- Keeps a free-standing drumming robot from creeping over a smooth table.
- Foot: a metal tray, 75 wide and 110 long outside, corners rounded to 8 mm. Its underside is flat up to 4 mm from the edges, where upturned rims begin.
- From the centre of that underside: two slots, 14 × 7, at 11.5 either side and 31 ahead; they stay open. Four stud heads lie flush.
- Left and right feet are mirror images.
- Load: up to 22 N on one foot. The foot also rocks on its toe and outer edge.
- The ground contact should reach as far forward as it can, because that decides when the robot tips.
- Dry table tops, indoors; 400 a year.

Grip asks for rubber, and a flat outline asks for no mould, so the pad is cut by laser from 1 mm sheet and glued on. Under 22 N the pressure is only about 3 kPa. Thicker rubber would add height and let the robot sway as it strikes.

I take the pad right to where the rims begin to curve, 4 mm in from each edge. That makes it 67 × 102 mm, the largest rectangle that keeps clear of the bends. Its corners have a radius of 4 mm, so they run parallel to the foot's. Going further would leave a lip under the bend, which would peel when the foot rocks.

The two slots are repeated in the rubber. They lie evenly about the middle, so the same pad fits left and right.

CAD program (build123d, mm):

```python
"""Sole pad. Rubber against slipping"""

from build123d import *

T_FOOT = 2.0
T_PAD = 1.0
FOOT_X = (-30, 45)
FOOT_Y = (-52, 58)
FOOT_R = 8
FOOT_SLOT, FOOT_SLOT_PITCH, FOOT_SLOT_Y = (14, 7), 23, 34
PAD_INSET = 2 * T_FOOT  # the pad reaches to the bends of the rims


def foot_slots(x, y):
    with BuildSketch() as slots:
        with Locations((x, y)):
            with GridLocations(FOOT_SLOT_PITCH, 0, 2, 1):
                SlotOverall(*FOOT_SLOT)
    return slots.sketch


with BuildPart() as part:
    with BuildSketch():
        RectangleRounded(FOOT_X[1] - FOOT_X[0] - 2 * PAD_INSET, FOOT_Y[1] - FOOT_Y[0] - 2 * PAD_INSET, FOOT_R / 2)
        add(foot_slots(0, FOOT_SLOT_Y - sum(FOOT_Y) / 2), mode=Mode.SUBTRACT)
    extrude(amount=T_PAD)

result = part.part
```
